In the head of a cutting machine a tool spindle turns in two ball bearings that share one bore. This part holds their outer rings apart.

- Bore: 37 mm, in an aluminium block. From the shoulder at its lower end to the face of the cap that closes it there are 36 mm.
- Bearings: 6805, 25 x 37 x 7 mm, one at each end of that space. The end faces of their outer rings reach inward to a diameter of 32.8 mm; inside that lie the shields, which must not be touched.
- The cap clamps the stack with up to 3 kN.
- The spindle turns at up to 10 turns a second, and the part stands still.
- It must slide into the bore by hand.
- 240 a year.

Two bearings of 7 mm in a space of 36 leave 22 mm. The spacer is turned 0.4 longer, to 22.4, and is faced to its final length at assembly. Its end faces have to be parallel, or they would tilt the outer rings; turning from bar gives both faces and both diameters.

A plain 22 would not make sure of the clamping. The rings of a 6805 may be up to 0.12 mm narrower than 7, so the stack could end 0.24 mm short of the cap, whose rim would then rest on the block and leave the rings loose. So at assembly each spacer is faced down to 0.03 to 0.05 mm more than the space that its own two bearings leave. That takes 0.11 to 0.37 mm off one end and can take the chamfers there with it, so these are then cut again to 0.3.

The inside is 33 mm, just outside the 32.8 where the rings' faces end, so the spacer bears on the rings and keeps off the shields. The outside is 36.9, which leaves about 0.1 mm in the bore: enough to slide in by hand, and too little to let it sit visibly off centre.

Chamfers of 0.3 on all four edges keep burrs off the seats. They leave 148 mm² of face, so 3 kN presses with 20 MPa, little for 6061-T6. The block is aluminium as well, so spacer and block grow together. The 14 mm of steel rings lag behind by 5 µm when the head warms by 30 K, but the cap's three M3 screws, with 44 mm between head and block, are stretched by about 40 µm at 3 kN, so the clamping holds, as the cap bears on the stack and not on the block.

The model, in FreeCAD, with the length before facing:

```python
"""Bearing spacer."""

import FreeCAD as App
import Part
from FreeCAD import Vector

B6805 = (25, 37, 7, 28.8)
BLOCK_H = 40
BLOCK_LIP = 2
PILOT_L = 2
FACING = 0.4  # spare length, faced down at assembly to suit the two bearings


def sleeve(inside, outside, span, edge):
    """A ring about z, with its four edges chamfered by edge."""
    base, height = Vector(0, 0, span[0]), span[1] - span[0]
    ring = Part.makeCylinder(outside / 2, height, base).cut(Part.makeCylinder(inside / 2, height, base))
    return ring.makeChamfer(edge, [e for e in ring.Edges if isinstance(e.Curve, Part.Circle)])


result = sleeve(B6805[1] - 4, B6805[1] - 0.1, (0, BLOCK_H - BLOCK_LIP - PILOT_L - 2 * B6805[2] + FACING), 0.3)
Part.show(result)
```
